Between a crawler's rear clevis and its cable socket, this link lets the cable swing from level to 90° up about a cross pivot and 50° either way about an upright pivot 30 mm further back. Both neighbours have ears with inner faces 18.15 mm from the middle; 8 mm pins stand in them and run in polymer bushes, 10 mm outside, with a flange 15 mm across and 1 mm thick. Each ear also carries an 8 mm stop pin, 14 mm from its pivot, which reaches in to 14 mm from the middle. The clevis's stop pins stand level with the cross pivot, on the crawler's side of it; the socket's stand behind the upright pivot, on the socket's centre line. A 4.2 mm cable must pass through without being pinched. The reel may pull with 2000 N at 45° sideways, in gritty water, and 150 links are needed per year.

Two yokes at right angles on a short ring give both swings and leave the middle free for the cable. I mill the link from 34 mm square 303 bar on four sides, bore its ring from one end, and ream each pair of bush seats in line so the pins don't bind.

The ears run from 11 to 17 mm off centre; with the bush flange that makes 18 mm and leaves 0.15 mm of play a side. The ring between the yokes is 8 mm thick with a 20 mm bore, so the cable can bow as the joint folds.

A sideways pull twists the link. One bush takes 707 N directly plus 1414 × 30 / 28 = 1515 N, about 2.2 kN, or 40 MPa on its 8 × 7 mm. The stops are curved notches 3.5 mm deep in the ears' outer faces, so the link itself needs no extra piece for them. They start 10 mm from the pivot, which leaves the ear its full 6 mm thickness round the bush.

CAD program (CadQuery, mm):

```python
"""Cross link. Two yokes at right angles on a ring that the cable passes. A stop pin runs in the curved notch of each ear."""

import math
import cadquery as cq

SIDES = (1, -1)
LINK_LENGTH = 30
RISE_SWING = 90
TURN_SWING = 50
LINK_HALF, YOKE_IN, YOKE_CORNER, LINK_RING, LINK_BORE = 17, 11, 2.7, (11, 19), 20
JOINT_BUSH = 10
JOINT_STOP, JOINT_STOP_R, STOP_SLOT_DEPTH = (8, 12), 14, 3.5


def arc_slot(workplane, radius, start, swing, width):
    """A round-ended slot along an arc about the workplane's origin."""

    def polar(r, angle, ahead=0):
        a = math.radians(angle)
        return r * math.cos(a) - ahead * math.sin(a), r * math.sin(a) + ahead * math.cos(a)

    inner, outer = radius - width / 2, radius + width / 2
    middle, end = start + swing / 2, start + swing
    return (
        workplane.moveTo(*polar(outer, start))
        .threePointArc(polar(outer, middle), polar(outer, end))
        .threePointArc(polar(radius, end, width / 2), polar(inner, end))
        .threePointArc(polar(inner, middle), polar(inner, start))
        .threePointArc(polar(radius, start, -width / 2), polar(outer, start))
        .close()
    )


half, floor, wide = LINK_HALF, LINK_HALF - STOP_SLOT_DEPTH, JOINT_STOP[0] + 0.1

body = (
    cq.Workplane("YZ")
    .moveTo(0, -half)
    .lineTo(LINK_LENGTH, -half)
    .lineTo(LINK_LENGTH, half)
    .lineTo(0, half)
    .threePointArc((-half, 0), (0, -half))
    .close()
    .extrude(half, both=True)
)
far_end = (
    cq.Workplane("XY", origin=(0, LINK_LENGTH, 0))
    .moveTo(half, 0)
    .threePointArc((0, half), (-half, 0))
    .close()
    .extrude(half, both=True)
)

near_depth = LINK_RING[0] + 2 * half
near_gap = (
    cq.Workplane("XY")
    .box(2 * YOKE_IN, near_depth, 2 * half)
    .edges("|Z")
    .fillet(YOKE_CORNER)
    .translate((0, LINK_RING[0] - near_depth / 2, 0))
)
far_depth = LINK_LENGTH + 2 * half - LINK_RING[1]
far_gap = (
    cq.Workplane("XY")
    .box(2 * half, far_depth, 2 * YOKE_IN)
    .edges("|X")
    .fillet(YOKE_CORNER)
    .translate((0, LINK_RING[1] + far_depth / 2, 0))
)

cable_bore = cq.Workplane("XZ").circle(LINK_BORE / 2).extrude(-LINK_LENGTH)
near_bore = cq.Workplane("YZ").circle(JOINT_BUSH / 2).extrude(half, both=True)
far_bore = cq.Workplane("XY", origin=(0, LINK_LENGTH, 0)).circle(JOINT_BUSH / 2).extrude(half, both=True)

result = body.union(far_end).cut(near_gap).cut(far_gap).cut(cable_bore).cut(near_bore).cut(far_bore)

for s in SIDES:
    near_ear = cq.Workplane("YZ", origin=(s * floor, 0, 0))
    far_ear = cq.Workplane("XY", origin=(0, LINK_LENGTH, s * floor))
    rise = arc_slot(near_ear, JOINT_STOP_R, 180 - RISE_SWING, RISE_SWING, wide)
    turn = arc_slot(far_ear, JOINT_STOP_R, 90 - TURN_SWING, 2 * TURN_SWING, wide)
    result = result.cut(rise.extrude(s * STOP_SLOT_DEPTH)).cut(turn.extrude(s * STOP_SLOT_DEPTH))
```
